- Purpose: gives a robot's owner one electrical socket and one air connection at the elbow.
- It mounts on a flat steel cover with two M5 threads 24 mm apart; their midpoint is the datum.
- Electrical socket: M25 thread, 25.2 mm hole, held by a nut 29 across flats.
- Air union: M20 thread, 20.2 mm hole, nut 24 across flats.
- Plugs go in parallel to the cover, and fingers must reach round them. Cables and hose arrive from behind; each connector reaches 18 mm back from its flange.
- Load: 150 N on either connector, from plugging or a pulled cable.
- Wood dust, occasional knocks.
- Yearly need: 300.

Plugs that go in parallel to the cover need a wall standing square to it. I fold one from a 5 mm strip, 44 mm wide, with a 31 mm foot for the two M5 screws and an 84 mm upright.

The socket sits 39 mm above the cover and the air union 77. At 38 mm apart their nuts keep at least 7 mm between corners, and each can be held with a spanner. The 25.2 mm hole leaves 9.4 mm of strip on either side.

A 150 N pull on the outer connector bends the foot most at its screw holes: 150 x 77 / 138 mm³ = 84 MPa. S355 takes that with a wide margin for knocks. All holes are cut in the flat before folding.

The model, in CadQuery:

```python
"""User bracket. The origin lies on the cover, at the middle of the foot's free end; the midpoint of the two M5 threads is at X = 12. Z points away from the cover."""

import cadquery as cq

FOLDED_CORNER = 5
THICKNESS = 5
RADIUS = 8
WIDTH = 44
LEGS = (31, 84)
HOLES = [(0, 12, 12, 5.5), (0, 12, -12, 5.5), (1, 26, 0, 25.2), (1, 64, 0, 20.2)]  # holes: leg, along it, across, diameter


def make_user_bracket():
    foot, upright = LEGS
    bend = RADIUS + THICKNESS  # how far above the underside the bend's axis lies
    back, top = foot + bend, bend + upright

    piece = (
        cq.Workplane("XZ")
        .moveTo(0, 0)
        .lineTo(foot, 0)
        .tangentArcPoint((back, bend), relative=False)
        .lineTo(back, top)
        .lineTo(back - THICKNESS, top)
        .lineTo(back - THICKNESS, bend)
        .tangentArcPoint((foot, THICKNESS), relative=False)
        .lineTo(0, THICKNESS)
        .close()
        .extrude(WIDTH / 2, both=True)
        .edges("(|Z and <X) or (|X and >Z)")
        .fillet(FOLDED_CORNER)
    )

    # the underside of each leg where its flat begins
    undersides = (
        cq.Plane(origin=(0, 0, 0), xDir=(1, 0, 0), normal=(0, 0, 1)),
        cq.Plane(origin=(back, 0, bend), xDir=(0, 0, 1), normal=(-1, 0, 0)),
    )
    for on, along, across, d in HOLES:
        piece = piece.cut(cq.Workplane(undersides[on]).center(along, across).circle(d / 2).extrude(THICKNESS))
    return piece


result = make_user_bracket()
```
